A robot's shoulder motors need a body that holds the winding, carries off its heat and keeps water out. Lengths count from the front end.

- Front: a shield with a 160 mm spigot, 5 mm long, held by four M5 screws.
- Winding: 140 mm outside, from 8 to 173 mm.
- Behind it: a bearing shield against a shoulder at 176 mm, then a brake and a resolver, all within 168 mm diameter. The shield is held from the side, passes on 45 N m of brake torque and carries the earth post, to which the housing must be joined.
- Rear end at 265.8 mm: a flat cover on a gasket, four M5 screws.
- Cable plugs enter one side, 251 mm back, through 20 and 16 mm openings 28 mm apart, under an 84 × 28 mm plate on four M4 screws, 72 × 16 mm apart.
- The motor is bolted down by four M12 screws on a 215 mm circle, at the diagonals, passed along the outside.
- Two per robot, 1,200 a year.

The outside is the same from end to end, and 1,200 pieces a year use over 300 m of it. That suits an extruded profile in 6063, cut to length and bored.

I choose an octagon 180 mm across. Its corners leave metal beside the 168 mm chamber for the end screws, where a round tube would need about 200 mm, and its flats seat the cable plate. The wall is 20 mm round the winding, a good path for heat, and 6 mm at the flats of the chamber.

The M12 screws stand 107.5 mm from the axis, close to the diagonal faces at 96 mm. A flute of 15 mm radius in each of these gives head and tool free passage, and costs nothing once it is in the die.

The bore steps from 160 to 140 to 168 mm; the last step seats the bearing shield. Four countersunk holes beside the flutes take its side screws. They open into the chamber, and a bare countersunk head does not keep water out: the body would leak at all four. So I have each head covered with sealant, rim and all, after tightening. The countersinks under the heads stay bare metal, because the housing's earth passes there. Whoever takes the bearing shield out must first dig the sealant from the heads, and put on new afterwards.

CAD program (CadQuery, mm):

```python
"""Shoulder motor housing. z = 0 is the motor's mounting face; the housing's front end, from which the brief counts, lies at z = 20."""

import math
import cadquery as cq

X, Y, Z = cq.Vector(1, 0, 0), cq.Vector(0, 1, 0), cq.Vector(0, 0, 1)
COARSE = {3: 0.5, 4: 0.7, 5: 0.8, 6: 1, 8: 1.25, 10: 1.5, 12: 1.75, 16: 2, 20: 2.5, 24: 3}
DRILL_POINT = 140

SIZE, DIAGONAL, LENGTH = 180, 192, 295
PCD, FLANGE = 215, 20
SPIGOT_BORE, STATOR, CHAMBER = 160, 140, 168
TIE = 92
REAR = (25, 52, 15)
BRAKE = (116, 32)
COVER = 8
ENTRY_X, ENTRY_WAY = 14, 20  # the power gland's offset and the plug's way through the wall
PLATE_SCREWS, PLATE_SCREW, PLATE_THREAD = (72, 16), 4, 10  # the gland plate's screws' spacing, size and thread
SPIGOT = 5
RESOLVER = (12, 52, 14)  # bore, outside, width
GLAND_DROP = 24
SIGNAL_WAY = 16
GASKET_GAP = 1.2
FLUTE, SIDE_SCREW_OFFSET = 3.5, 17  # a flute runs to each flange screw; the rear shield's screws stand beside it

# Heights in a motor: foot of the winding, the housing's step, glands, end of the housing.
STATOR_Z = FLANGE + SPIGOT + 3
GLAND_Z = LENGTH - GLAND_DROP
STEP_Z = GLAND_Z - 10 - RESOLVER[2] - BRAKE[1] - REAR[2] - 4
TOP_Z = LENGTH - COVER - GASKET_GAP


def polar(r, angle, z=0):
    return cq.Vector(r * math.cos(math.radians(angle)), r * math.sin(math.radians(angle)), z)


def spaced(count, first=0):
    return [first + 360 * k / count for k in range(count)]


def tie_points(z):
    """The screws of shield and cover stand in four of the housing's eight corners."""
    corner = math.degrees(math.atan2(DIAGONAL / math.sqrt(2) - SIZE / 2, SIZE / 2))
    return [polar(TIE, a, z) for a in (corner, 180 - corner, 180 + corner, -corner)]


def housing_bore(lead=0.8):
    """The outline (radius, z) of the bore, with a lead-in on every edge that stands out."""
    spigot, stator, chamber = SPIGOT_BORE / 2, STATOR / 2, CHAMBER / 2
    return [(spigot + lead, FLANGE), (spigot, FLANGE + lead), (spigot, STATOR_Z - 2),
            (stator + lead, STATOR_Z - 2), (stator, STATOR_Z - 2 + lead), (stator, STEP_Z - lead), (stator + lead, STEP_Z),
            (chamber, STEP_Z), (chamber, TOP_Z - lead), (chamber + lead, TOP_Z)]


def octagon(r=6):
    """The circles (x, y, radius) that round the octagon's corners."""
    a = SIZE / 2 - r
    b = (DIAGONAL / 2 - r) * math.sqrt(2) - a
    return [(a, -b, r), (a, b, r), (b, a, r), (-b, a, r), (-a, b, r), (-a, -b, r), (-b, -a, r), (b, -a, r)]


def fluted():
    """The outline of a housing's extrusion: the octagon, with a flute in each of its short sides."""
    gap = (PCD - DIAGONAL) / 2
    half = math.sqrt((gap + FLUTE + 2.2) ** 2 - (gap + 2) ** 2)
    lips = [polar(DIAGONAL / 2 - 2, a) + polar(s * half, a + 90) for a in spaced(4, 45) for s in (-1, 1)]
    bolts = [polar(PCD / 2, a) for a in spaced(4, 45)]
    circles = octagon() + [(p.x, p.y, 2) for p in lips] + [(p.x, p.y, -gap - FLUTE) for p in bolts]
    return sorted(circles, key=lambda c: math.atan2(c[1], c[0]))


def belt(circles, z):
    """A closed outline at height z that runs counter-clockwise round circles (x, y, radius), tangent to each; a hollow has a negative radius."""
    circles = [(cq.Vector(x, y, 0), r) for x, y, r in circles]
    following = circles[1:] + circles[:1]
    outs = []
    for (a, ra), (b, rb) in zip(circles, following):
        span = b - a
        outs.append(polar(1, math.degrees(math.atan2(span.y, span.x) - math.acos((ra - rb) / span.Length))))
    start = circles[0][0] + outs[0] * circles[0][1]
    outline = cq.Workplane("XY", origin=(0, 0, z)).moveTo(start.x, start.y)
    for (centre, r), before, after in zip(following, outs, outs[1:] + outs[:1]):
        end = centre + before * r
        outline = outline.lineTo(end.x, end.y).threePointArc(
            (centre + (before + after).normalized() * r).toTuple()[:2], (centre + after * r).toTuple()[:2])
    return outline.close()


def turned(profile):
    """A turned piece from its half section (radius, z)."""
    return cq.Workplane("XZ").polyline(profile).close().revolve(360, (0, 0, 0), (0, 1, 0))


def point(d):
    return d / 2 / math.tan(math.radians(DRILL_POINT / 2))


def drilled(d, depth, sink=0):
    """What a drilled hole takes away, with z along its way."""
    mouth = [(sink / 2, 0), (d / 2, d / 2 - sink / 2)] if sink else [(d / 2, 0)]
    return turned([(0, 0), *mouth, (d / 2, -depth), (0, -depth - point(d))])


def tapped(d, length):
    """What a blind thread takes away, with z along its way."""
    core, depth = d - COARSE[d], length + 3 * COARSE[d]
    return turned([(0, 0), (d / 2, 0), (d / 2, -length), (core / 2, -length), (core / 2, -depth), (0, -depth - point(core))])


def machine(body, tool, way, points):
    """Cuts a machined feature into the body at each of its points."""
    for p in points:
        place = cq.Plane(origin=p, xDir=X if way.x == 0 else Z, normal=way).location
        body = body.cut(cq.Workplane(obj=tool.val().moved(place)))
    return body


bore = housing_bore()
housing = belt(fluted(), FLANGE).extrude(TOP_Z - FLANGE)
housing = housing.cut(turned([(0, bore[0][1]), *bore, (0, bore[-1][1])]))

# shield threads and cover threads
housing = machine(housing, tapped(5, 12), Z * -1, tie_points(FLANGE))
housing = machine(housing, tapped(5, 14), Z, tie_points(TOP_Z))

# gland plate threads
plate_screws = [cq.Vector(i * PLATE_SCREWS[0] / 2, -SIZE / 2, GLAND_Z + j * PLATE_SCREWS[1] / 2) for i in (-1, 1) for j in (-1, 1)]
housing = machine(housing, tapped(PLATE_SCREW, PLATE_THREAD), Y * -1, plate_screws)

# plug ways
wall = (SIZE - CHAMBER) / 2 + 6
for x, d in [(ENTRY_X, ENTRY_WAY), (-ENTRY_X, SIGNAL_WAY)]:
    housing = machine(housing, drilled(d, wall), Y * -1, [cq.Vector(x, -SIZE / 2, GLAND_Z)])

# Four screws through the housing hold the rear shield: they take the brake's torque, and join the housing to the earth post.
# The countersinks stay bare metal; sealant covers the heads once they are tight.
side_z = STEP_Z + REAR[2] / 2 + 3
for a, s in zip(spaced(4, 45), (-1, 1, -1, 1)):
    side_screw = polar(DIAGONAL / 2, a, side_z) + polar(SIDE_SCREW_OFFSET, a + s * 90)
    housing = machine(housing, drilled(5.5, 15, sink=11.2), polar(1, a), [side_screw])

result = housing
```
